Everything in a 47 kg centrifuge stands on this plate, 2,000 a year. Datum: x from the centre plane, y rearward.

M6 screws from below:
- feet: (±150, -252), (±150, 295)
- six threaded guard pillars, 172 mm from (0, -60) at 45, 75, 105, 135, 225, 315°

M6 studs from above:
- motor mounts: (68, -60), (-34, -1.1), (-34, -118.9)
- compressor mounts: x -5 and 165, y 180 and 284

M4 screws from above:
- bulkhead: y -241, x ±102, ±55, 15
- fan shroud: x -98, y 178.1 and 268.1
- inlet: x 169, y 65 and 125
- resistor: y -279, x -155 and -57
- protective earths: (95, 96), (150, 148), (128, -212)

The motor's 70 mm air tube passes at (0, -60) and sways. The covers leave 373 mm across, y -310.5 to 316.5, front bowed to 2,396 mm radius, corners 34.5 mm (front) and 8.5 mm. Condensate may drip on top.

Twenty-five of the fixings need a thread in this plate, and all the weight hangs between four feet. One flat sheet of 6 mm S235 does both. An M6 thread gets a full diameter of length, and M4 one and a half. Taken as a strip 372 mm wide over the 547 mm between front and rear feet, with 47 kg spread on it, the plate sags about 0.7 mm; at 3 mm thick it would sag eight times as much.

The outline is laser cut, which needs no tool of its own, and follows the covers with 0.3 mm to spare. The 11 M6 and 14 M4 threads are drilled and tapped in a jig. The six pillar holes are plain, 6.6 mm. The air tube gets a 78 mm hole, so the motor can sway 4 mm before it touches.

Zinc plating guards against condensate, and it conducts, so the earth screws make contact where paint would insulate them.

CAD program (build123d, mm):

```python
"""Base plate."""

from build123d import *

CUT, KEEP = Mode.SUBTRACT, Mode.INTERSECT
X = Vector(1, 0, 0)
SIDES = (-1, 1)
WIDTH, FRONT, REAR, BOW_R, CORNER_R, REAR_R = 380, -314, 320, 2400, 38, 12
WALL = 3
BASE, BASE_T = 44, 6  # height of the plate's top above the table, thickness; drawn here with its underside at z = 0
FEET = [(s * 150, y) for s in SIDES for y in (-252, 295)]
BULKHEAD_Y = -229
AXIS_Y = -60
CHAMBER = Pos(0, AXIS_Y, 0)
GUARD_R = 166
PILLAR_D = 12
MOUNT_H = 20
INTAKE_D = 70
MOTOR_MOUNTS = [(p.position.X, p.position.Y) for p in PolarLocations(68, 3)]
PILLARS = [tuple(CHAMBER.position + X.rotate(Axis.Z, a) * (GUARD_R + PILLAR_D / 2))[:2] for a in (45, 75, 105, 135, 225, 315)]
COMPRESSOR = Pos(80, 232, BASE + MOUNT_H)
COMPRESSOR_FEET = [(s * 85, t * 52) for s in SIDES for t in SIDES]
FIN_Y = 162
FINS = 62
FIN_PITCH = 2
FIN_T = 0.2
PASS_PITCH = 42
PASSES = 4
PASS_ZS = [73 + PASS_PITCH * i for i in range(PASSES)]
FIN_L = (FINS - 1) * FIN_PITCH + FIN_T
FAN_AT = Vector(-110, FIN_Y + FIN_L / 2, sum(PASS_ZS) / PASSES)
INLET_AT = Vector(183, 95, 90)
RESISTOR_AT, EARTHS = Pos(-106, -279, BASE) * Rot(0, 0, 90), [(95, 96), (150, 148), (128, -212)]  # inlet, compressor, motor
BULKHEAD_SCREWS = [(x, BULKHEAD_Y - 12) for x in (-102, -55, 15, 55, 102)]
SHROUD_SCREWS = [(FAN_AT.X + 12, FAN_AT.Y + s * 45) for s in SIDES]
INLET_SCREWS = [(INLET_AT.X - 14, INLET_AT.Y + s * 30) for s in SIDES]
RESISTOR_SCREWS = [(0, s * 49) for s in SIDES]


def plan(inset):
    """The body seen from above: bowed front, round corners."""
    with BuildSketch() as s:
        with Locations((0, FRONT + BOW_R)):
            Circle(BOW_R - inset)
        Rectangle(WIDTH - 2 * inset, 2 * (REAR - inset), mode=KEEP)
        fillet(s.vertices().group_by(Axis.Y)[0], CORNER_R - inset)
        fillet(s.vertices().group_by(Axis.Y)[-1], REAR_R - inset)
    return s.sketch


def on(place, spots):
    """Where spots of a placed piece lie in plan."""
    return [tuple((place * Pos(*s)).position)[:2] for s in spots]


MOUNTS = on(CHAMBER, MOTOR_MOUNTS) + on(COMPRESSOR, COMPRESSOR_FEET)
BASE_SCREWS = BULKHEAD_SCREWS + SHROUD_SCREWS + INLET_SCREWS
BASE_TAPS = {6: FEET + MOUNTS, 4: BASE_SCREWS + EARTHS + on(RESISTOR_AT, RESISTOR_SCREWS)}

with BuildPart() as p:
    with BuildSketch():
        add(plan(WALL + 0.8))
        for d, spots in (*BASE_TAPS.items(), (6.6, PILLARS), (INTAKE_D + 8, [(0, AXIS_Y)])):
            with Locations(*spots):
                Circle(d / 2, mode=CUT)
    extrude(amount=BASE_T)

result = p.part
```
